- Seals an inside manway cover on a compressed air tank at 10.3 bar; 15.5 bar on test.
- Seat: flat, oval, 19 mm wide, round an opening of 406.4 x 304.8 mm.
- The cover's rim reaches 31.75 mm beyond the opening. Four pads on the cover stand 1.5 mm inside the opening's edge, and the gasket goes round them.
- The cover can sit up to 1.9 mm off centre; at least 17.5 mm of the seat must stay covered.
- Two bolts press with 40 kN in all; pressure, acting on all within the seat's outer edge, then presses with 124 kN.
- It travels in through the opening on the cover, edgewise.
- Air at -29 to 77 °C with water and oil mist. 500 a year for new tanks, and a fresh one at each yearly opening.

Oil mist rules out natural rubber. Neoprene (CR) resists it better and comes as sheet; its life in this air is still to be tested. A steel-rule die cuts the ring in one piece, with no joint to leak, and spares are cheap.

The inner edge is 1.5 mm inside the opening, touching the pads, which place it. With the cover 1.9 mm off centre, that edge moves 0.4 mm onto the seat and 18.6 mm stays covered. The outer edge is 28 mm beyond the opening, so it can't run short there. It also stops 3.75 mm inside the cover's rim, where steel shields it on the way in.

I choose 6.35 mm of 65 Shore rubber, thick enough to take up small unevenness in the seat. The bolts press it with 40,000 / 22,600 = 1.8 MPa. I estimate 12% squeeze from that and 28% at full pressure, both still to be tested.

CAD program (build123d, mm):

```python
"""Gasket. At its free thickness. It sits round the pads, and contact cement keeps it on the cover while that is fitted."""

from math import atan2, degrees, hypot
from build123d import *

IN = 25.4
OVAL_A = 8 * IN
OVAL_B = 6 * IN
PAD_PLAY = 1.5
GASKET_T = 6.35
GASKET_LAP = 28


def two_arcs(a, b):
    """Large radius, small radius and the large arc's half angle of the oval that stands for an ellipse."""
    c = hypot(a, b)
    return c * (c + a - b) / (2 * b), c * (c - a + b) / (2 * a), degrees(atan2(b, a))


OVAL_R, OVAL_END_R, OVAL_ANGLE = two_arcs(OVAL_A, OVAL_B)


def oval(grow):
    """The manway's opening, grown all round."""
    with BuildSketch() as sketch:
        with BuildLine():
            for side, turn in ((1, 0), (-1, 180)):
                CenterArc((side * (OVAL_A - OVAL_END_R), 0), OVAL_END_R + grow, turn + OVAL_ANGLE - 90, 180 - 2 * OVAL_ANGLE)
                CenterArc((0, side * (OVAL_B - OVAL_R)), OVAL_R + grow, turn + 90 - OVAL_ANGLE, 2 * OVAL_ANGLE)
        make_face()
    return sketch.sketch


inner = -PAD_PLAY
outer = GASKET_LAP
height = GASKET_T

with BuildPart() as band:
    with BuildSketch():
        add(oval(outer))
        add(oval(inner), mode=Mode.SUBTRACT)
    extrude(amount=height)

result = band.part
```
